We need the plate that shows voltage, power, speed and serial number on a robot-carried milling spindle. It sits on the flat side of an anodised aluminium block. That face is 60 mm long and 72 mm high. Taking the face's lower front corner as datum, the centre of the fixing pattern is 30 mm back and 37 mm up. Around it are four blind holes, 2 mm across and 4.5 mm deep, at 47 mm along by 32 mm up. They take grooved pins 2 mm across and 4 mm long, with 3.5 mm heads. The plate carries no load, but it is sprayed with cutting fluid and hit by chips, and must stay readable and flat. We make 100 a year.

The plate has to cover the pin pattern, stay inside a 60 × 72 mm face and survive fluid. I use 5052 aluminium sheet, which resists corrosion and can be anodised. At 100 a year a laser cuts outline and holes in one go, with no punch to pay for.

A blank plate would show nothing, so 350 V, 2.6 kW, 30000 rpm and the serial number are engraved in it, 3 mm high and 0.1 mm deep. The four lines lie clear of the pin heads and leave 0.4 mm of sheet beneath them. The serial number is set anew for each plate. After engraving, the plate is clear anodised. That leaves no ink for the fluid to wash off.

The plate is 53 × 38 mm. That puts its edges 3 mm outside the pin centres, so each 3.5 mm head bears on metal all round with 1.25 mm to spare. It leaves 3.5 mm of block at each end. The corners have a 1 mm radius so that they don't catch gloves or wipes.

The holes are 2.2 mm for 2 mm pins, which takes up small errors between the two hole patterns. At 0.5 mm thick the sheet lies flat under four heads and leaves 3.5 mm of each pin in the block.

CAD program (FreeCAD, mm):

```python
"""Rating plate.

The origin is the centre of the pin pattern, on the side that lies against the block: 30 back and 37 up from the face's lower front corner.
X points to the block's front, Y up and Z away from the block.
"""

import FreeCAD as App
import Part
from FreeCAD import Vector


def corners(along, across):
    return [(a * along / 2, b * across / 2) for a, b in ((1, 1), (-1, 1), (-1, -1), (1, -1))]


PLATE_L, PLATE_H, PLATE_T, PLATE_R = 53, 38, 0.5, 1
PLATE_HOLE_D = 2.2
RIVETS = corners(47, 32)
SERIAL = "0001"  # each plate has its own
MARKING = ("350 V", "2.6 kW", "30000 rpm", f"No. {SERIAL}")
MARK_SIZE, MARK_PITCH, MARK_DEPTH = 4.2, 6, 0.1  # this font size gives figures 3 high

# DejaVu Sans, in font units: each character's advance and its contours.
# In a contour, a point ends a straight line; a list is a smooth curve of
# parabolic arcs, with each arc's control point followed by its end.
FONT_EM, FONT_ASCENT, FONT_DESCENT = 2048, 1901, -483
KERNING = {"o.": -37}
GLYPHS = {
    " ": (651, []),
    ".": (651, [[(219, 254), (430, 254), (430, 0), (219, 0)]]),
    "0": (1303, [
        [(651, 1520),
         [(902, 1520), (1034.5, 1321.5), (1167, 1123), (1167, 745),
          (1167, 368), (1034.5, 169.5), (902, -29), (651, -29),
          (400, -29), (267.5, 169.5), (135, 368), (135, 745),
          (135, 1123), (267.5, 1321.5), (400, 1520), (651, 1520)]],
        [(651, 1360),
         [(495, 1360), (416.5, 1206.5), (338, 1053), (338, 745),
          (338, 438), (416.5, 284.5), (495, 131), (651, 131),
          (808, 131), (886.5, 284.5), (965, 438), (965, 745),
          (965, 1053), (886.5, 1206.5), (808, 1360), (651, 1360)]],
    ]),
    "1": (1303, [
        [(254, 170), (584, 170), (584, 1309), (225, 1237), (225, 1421), (582, 1493),
         (784, 1493), (784, 170), (1114, 170), (1114, 0), (254, 0)],
    ]),
    "2": (1303, [
        [(393, 170), (1098, 170), (1098, 0), (150, 0), (150, 170),
         [(265, 289), (463.5, 489.5), (662, 690), (713, 748)],
         [(810, 857), (848.5, 932.5), (887, 1008), (887, 1081),
          (887, 1200), (803.5, 1275), (720, 1350), (586, 1350),
          (491, 1350), (385.5, 1317), (280, 1284), (160, 1217)],
         (160, 1421),
         [(282, 1470), (388, 1495), (494, 1520), (582, 1520),
          (814, 1520), (952, 1404), (1090, 1288), (1090, 1094),
          (1090, 1002), (1055.5, 919.5), (1021, 837), (930, 725)],
         [(905, 696), (771, 557.5), (637, 419), (393, 170)]],
    ]),
    "3": (1303, [
        [(831, 805),
         [(976, 774), (1057.5, 676), (1139, 578), (1139, 434),
          (1139, 213), (987, 92), (835, -29), (555, -29),
          (461, -29), (361.5, -10.5), (262, 8), (156, 45)],
         (156, 240),
         [(240, 191), (340, 166), (440, 141), (549, 141),
          (739, 141), (838.5, 216), (938, 291), (938, 434),
          (938, 566), (845.5, 640.5), (753, 715), (588, 715)],
         (414, 715), (414, 881), (596, 881),
         [(745, 881), (824, 940.5), (903, 1000), (903, 1112),
          (903, 1227), (821.5, 1288.5), (740, 1350), (588, 1350),
          (505, 1350), (410, 1332), (315, 1314), (201, 1276)],
         (201, 1456),
         [(316, 1488), (416.5, 1504), (517, 1520), (606, 1520),
          (836, 1520), (970, 1415.5), (1104, 1311), (1104, 1133),
          (1104, 1009), (1033, 923.5), (962, 838), (831, 805)]],
    ]),
    "5": (1303, [
        [(221, 1493), (1014, 1493), (1014, 1323), (406, 1323), (406, 957),
         [(450, 972), (494, 979.5), (538, 987), (582, 987),
          (832, 987), (978, 850), (1124, 713), (1124, 479),
          (1124, 238), (974, 104.5), (824, -29), (551, -29),
          (457, -29), (359.5, -13), (262, 3), (158, 35)],
         (158, 238),
         [(248, 189), (344, 165), (440, 141), (547, 141),
          (720, 141), (821, 232), (922, 323), (922, 479),
          (922, 635), (821, 726), (720, 817), (547, 817),
          (466, 817), (385.5, 799), (305, 781), (221, 743)]],
    ]),
    "6": (1303, [
        [(1077, 1460), (1077, 1276),
         [(1001, 1312), (923.5, 1331), (846, 1350), (770, 1350),
          (570, 1350), (464.5, 1215), (359, 1080), (344, 807)],
         [(403, 894), (492, 940.5), (581, 987), (688, 987),
          (913, 987), (1043.5, 850.5), (1174, 714), (1174, 479),
          (1174, 249), (1038, 110), (902, -29), (676, -29),
          (417, -29), (280, 169.5), (143, 368), (143, 745),
          (143, 1099), (311, 1309.5), (479, 1520), (762, 1520),
          (838, 1520), (915.5, 1505), (993, 1490), (1077, 1460)]],
        [(676, 827),
         [(540, 827), (460.5, 734), (381, 641), (381, 479),
          (381, 318), (460.5, 224.5), (540, 131), (676, 131),
          (812, 131), (891.5, 224.5), (971, 318), (971, 479),
          (971, 641), (891.5, 734), (812, 827), (676, 827)]],
    ]),
    "N": (1532, [
        [(201, 1493), (473, 1493), (1135, 244), (1135, 1493), (1331, 1493),
         (1331, 0), (1059, 0), (397, 1249), (397, 0), (201, 0)],
    ]),
    "V": (1401, [
        [(586, 0), (16, 1493), (227, 1493), (700, 236), (1174, 1493), (1384, 1493), (815, 0)],
    ]),
    "W": (2025, [
        [(68, 1493), (272, 1493), (586, 231), (899, 1493), (1126, 1493), (1440, 231), (1753, 1493),
         (1958, 1493), (1583, 0), (1329, 0), (1014, 1296), (696, 0), (442, 0)],
    ]),
    "k": (1186, [
        [(186, 1556), (371, 1556), (371, 637), (920, 1120), (1155, 1120), (561, 596),
         (1180, 0), (940, 0), (371, 547), (371, 0), (186, 0)],
    ]),
    "m": (1995, [
        [(1065, 905),
         [(1134, 1029), (1230, 1088), (1326, 1147), (1456, 1147),
          (1631, 1147), (1726, 1024.5), (1821, 902), (1821, 676)],
         (1821, 0), (1636, 0), (1636, 670),
         [(1636, 831), (1579, 909), (1522, 987), (1405, 987),
          (1262, 987), (1179, 892), (1096, 797), (1096, 633)],
         (1096, 0), (911, 0), (911, 670),
         [(911, 832), (854, 909.5), (797, 987), (678, 987),
          (537, 987), (454, 891.5), (371, 796), (371, 633)],
         (371, 0), (186, 0), (186, 1120), (371, 1120), (371, 946),
         [(434, 1049), (522, 1098), (610, 1147), (731, 1147),
          (853, 1147), (938.5, 1085), (1024, 1023), (1065, 905)]],
    ]),
    "o": (1253, [
        [(627, 1147),
         [(867, 1147), (1004, 991), (1141, 835), (1141, 559),
          (1141, 284), (1004, 127.5), (867, -29), (627, -29),
          (386, -29), (249.5, 127.5), (113, 284), (113, 559),
          (113, 835), (249.5, 991), (386, 1147), (627, 1147)]],
        [(627, 991),
         [(479, 991), (393, 875.5), (307, 760), (307, 559),
          (307, 358), (392.5, 242.5), (478, 127), (627, 127),
          (774, 127), (860, 243), (946, 359), (946, 559),
          (946, 758), (860, 874.5), (774, 991), (627, 991)]],
    ]),
    "p": (1300, [
        [(371, 168), (371, -426), (186, -426), (186, 1120), (371, 1120), (371, 950),
         [(429, 1050), (517.5, 1098.5), (606, 1147), (729, 1147),
          (933, 1147), (1060.5, 985), (1188, 823), (1188, 559),
          (1188, 295), (1060.5, 133), (933, -29), (729, -29),
          (606, -29), (517.5, 19.5), (429, 68), (371, 168)]],
        [(997, 559),
         [(997, 762), (913.5, 877.5), (830, 993), (684, 993),
          (538, 993), (454.5, 877.5), (371, 762), (371, 559),
          (371, 356), (454.5, 240.5), (538, 125), (684, 125),
          (830, 125), (913.5, 240.5), (997, 356), (997, 559)]],
    ]),
    "r": (842, [
        [(842, 948),
         [(811, 966), (774.5, 974.5), (738, 983), (694, 983),
          (538, 983), (454.5, 881.5), (371, 780), (371, 590)],
         (371, 0), (186, 0), (186, 1120), (371, 1120), (371, 946),
         [(429, 1048), (522, 1097.5), (615, 1147), (748, 1147),
          (767, 1147), (790, 1144.5), (813, 1142), (841, 1137)]],
    ]),
}


def smooth_curve(points):
    """One quadratic spline through arcs given as end, control, end, control, ... end."""
    poles = [points[0]] + points[1::2] + [points[-1]]
    knots = [0.0, 1.0]
    for before, joint, after in zip(points[1::2], points[2::2], points[3::2]):
        ratio = (after - joint).Length / (joint - before).Length
        knots.append(knots[-1] + (knots[-1] - knots[-2]) * ratio)
    mults = [3] + [1] * (len(knots) - 2) + [3]
    curve = Part.BSplineCurve()
    curve.buildFromPolesMultsKnots(poles, mults, knots, False, 2)
    return curve.toShape()


def contour_wire(contour, origin):
    def place(point):
        return origin + Vector(point[0], point[1], 0) * (MARK_SIZE / FONT_EM)

    edges = []
    end = place(contour[0])
    for piece in contour[1:] + contour[:1]:
        if isinstance(piece, list):
            points = [end] + [place(p) for p in piece]
            edges.append(smooth_curve(points))
            end = points[-1]
        else:
            point = place(piece)
            if (point - end).Length > 1e-6:
                edges.append(Part.LineSegment(end, point).toShape())
            end = point
    return Part.Wire(edges)


def text_solids(line, y):
    """The line's characters, centred on x = 0 and y, sunk into the plate's front."""
    scale = MARK_SIZE / FONT_EM
    starts = [0]
    for k, c in enumerate(line):
        starts.append(starts[-1] + GLYPHS[c][0] + KERNING.get(line[k:k + 2], 0))
    baseline = y - (FONT_ASCENT + FONT_DESCENT) * scale / 2
    solids = []
    for c, start in zip(line, starts):
        contours = GLYPHS[c][1]
        if contours:
            origin = Vector((start - starts[-1] / 2) * scale, baseline, PLATE_T)
            wires = [contour_wire(contour, origin) for contour in contours]
            face = Part.makeFace(wires, "Part::FaceMakerBullseye")
            solids.extend(face.extrude(Vector(0, 0, -MARK_DEPTH)).Solids)
    return solids


plate = Part.makeBox(PLATE_L, PLATE_H, PLATE_T, Vector(-PLATE_L / 2, -PLATE_H / 2, 0))
plate = plate.makeFillet(PLATE_R, [e for e in plate.Edges if e.BoundBox.ZLength > PLATE_T / 2])
for x, y in RIVETS:
    plate = plate.cut(Part.makeCylinder(PLATE_HOLE_D / 2, PLATE_T, Vector(x, y, 0)))

# engraved before the plate is clear anodised
marks = []
for k, line in enumerate(MARKING):
    marks += text_solids(line, ((len(MARKING) - 1) / 2 - k) * MARK_PITCH)
plate = plate.cut(Part.makeCompound(marks))

result = plate
Part.show(result)
```
